In the base of a machine head, two cables rise beside an air tower, turn over its top and go down its middle. This part keeps chips off them. Datum: X along the slot that holds them, Z up, tower at X 0.

- Slot: 51 mm wide, floor at Z 35, with M4 threads at X −46 and 55.
- Tower: X ±31, up to Z 74.
- Cables: out to X 39.4 and up to Z 91.
- Customers' plates lie on two 45° planes that meet at X 0, Z 145; nothing may touch them.
- It comes off whenever the cables are changed.
- No load but chips and coolant; 300 a year.

The slot's walls already close two sides, so a single bent strip does the rest. I laser-cut it from 1.5 mm 5052 sheet, which folds well, and anodise it. Five bends make a hood with two feet.

The strip is 50 wide and leaves 0.5 mm to each wall. That stops chips; it isn't a seal.

Inside, the roof lies at Z 92.2, about 1 mm above the cables. The right wall stands at X 46 and clears them by almost 6 mm, and the left one, at X −37, clears the tower by 5. The upper left corner is sloped. The upper right one comes closest to a customer's plate and stays about 4.6 mm below it.

Each foot has one 4.5 mm hole over its M4 thread, so two screws free the cover.

The part in OpenSCAD (millimetres):

```openscad
// Cable cover.

$fn = 96;
eps = 0.01;

SLOT_FLOOR = 35;
HOOD_T = 1.5;
HOOD_W = 50;
HOOD_BEND_R = 2;
HOOD_LINE = [[-54, 35.75], [-37, 35.75], [-37, 73], [-17, 93], [46, 93], [46, 35.75], [63, 35.75]];
HOOD_SCREWS_X = [-46, 55];
HOOD_HOLE = 4.5;

first = HOOD_LINE[0];
last = HOOD_LINE[len(HOOD_LINE) - 1];
margin = 10;  // the area under the hood runs on past the sheet's ends

// Rounds the outer and the inner corners.
module rounded(r) {
    offset(r = -r) offset(delta = r)
        offset(r = r) offset(delta = -r)
            children();
}

// The area under the sheet's middle line, with its bends.
module under_hood() {
    rounded(HOOD_BEND_R + HOOD_T / 2)
        polygon(concat(
            [first - [margin, margin], first - [margin, 0]],
            HOOD_LINE,
            [last + [margin, 0], last + [margin, -margin]]
        ));
}

module hood_profile() {
    intersection() {
        difference() {
            offset(delta = HOOD_T / 2) under_hood();
            offset(delta = -HOOD_T / 2) under_hood();
        }
        // trims the sheet to its ends
        translate([first.x, SLOT_FLOOR - 1])
            square([last.x - first.x, HOOD_LINE[3].y - SLOT_FLOOR + margin]);
    }
}

module cover() {
    difference() {
        rotate([90, 0, 0])
            linear_extrude(HOOD_W, center = true)
                hood_profile();
        for (x = HOOD_SCREWS_X)
            translate([x, 0, SLOT_FLOOR - eps])
                cylinder(d = HOOD_HOLE, h = HOOD_T + 2 * eps);
    }
}

cover();
```
